In the base of a robot arm, ten cables form a round bundle 17.3 mm thick. Above this point the bundle is twisted by up to 170° either way as the arm turns. I need the piece that holds it still here. It sits in a bought hinged clip with a round bore of 27 mm, 14 mm wide, which closes over it with a latch. The cables already carry their plugs when the piece is fitted, so it can't be threaded on from an end. It must grip without cutting into the cables' thin woven sleeves, and come off again for service. The place is dry, inside a closed housing, with perhaps a trace of grease. 300 a year.

The piece has to fill the ring between a 17.3 mm bundle and a 27 mm bore, and press on both. Rubber does that without hurting the sleeves, and NBR stands a trace of grease. I cut it by laser from 6 mm sheet, so it needs no mould at 300 a year, and 6 mm fits easily in the clip's 14 mm.

The disc is 28.2 mm across, 1.2 mm more than the bore, so closing the latch squeezes it. Its hole is 16.5 mm, 0.8 mm less than the bundle, so it already grips before the clip is shut. A slit 1 mm wide runs from the hole to the rim. The disc is opened there and slipped over the cables behind their plugs. The squeeze takes 3.8 mm off its circumference, more than the slit's width, so the slit closes at the rim and the disc presses all round.

CAD program (FreeCAD, mm):

```python
"""Clip clamp."""

import FreeCAD as App
import Part
from FreeCAD import Vector

CLIP_BORE = 27
CLAMP_THICK = 6
CLAMP_SQUEEZE = 1.2
CLAMP_SLIT = 1


def clamp_rim(seat):
    return (seat + min(CLAMP_SQUEEZE, 0.06 * seat)) / 2


seat, hole = CLIP_BORE, 16.5
clamp = Part.makeCylinder(clamp_rim(seat), CLAMP_THICK)
clamp = clamp.cut(Part.makeCylinder(hole / 2, CLAMP_THICK))
clamp = clamp.cut(Part.makeBox(seat, CLAMP_SLIT, CLAMP_THICK, Vector(0, -CLAMP_SLIT / 2, 0)))

result = clamp
Part.show(result)
```
